A lidded stainless box rides on a hand cart in electronics plants, and this is its bottom. It carries up to 700 N of component reels and rests over its whole area on a flat cart shelf, between two lips 362 mm apart. The box's walls, 1.21 mm sheet, stand on it and measure 598 × 358 mm outside. They are two equal halves: at two opposite corners the sheet is bent to an outside radius of 3.2 mm, and at the other two the halves lap: one half's sheet turns the corner on the same radius, inside the other half's end, which stops 3.2 mm short of the corner. Sixty boxes are made a year.

The shelf carries the floor everywhere, so the load is only 700/(0.598 × 0.358) = 3.3 kPa of pressure and hardly bends it. I use the walls' own 1.21 mm stainless 304: equal thickness and alloy make an even weld, and the surface needs no paint that reels could scrape off.

The sheet is flat, 598 × 358 mm, flush with the walls' outer faces, so the weld runs along an open edge. A folded rim would add four bends and take room from the reels. It leaves about 2 mm to each lip of the shelf. All four corners are rounded to the walls' 3.2 mm, the two at the laps as well. The wall is round there too and lies 1.2 mm further in, so a square corner would stand out about 2.3 mm, a sharp point of sheet where a hand can take hold of the box. The rounded corner still carries both sheets of the lap, and the weld fills the step of up to 1.2 mm that is left. Laser cutting and polishing finish it.

The part in CadQuery (millimetres):

```python
"""Box floor."""

import cadquery as cq

THIN = 1.21
BOX_W = 598
BOX_L = 358

# every corner is as round as the walls' bends, so no point of sheet stands out at the laps
result = (
    cq.Workplane("XY")
    .box(BOX_W, BOX_L, THIN, centered=(True, True, False))
    .edges("|Z")
    .fillet(2 + THIN)
)
```
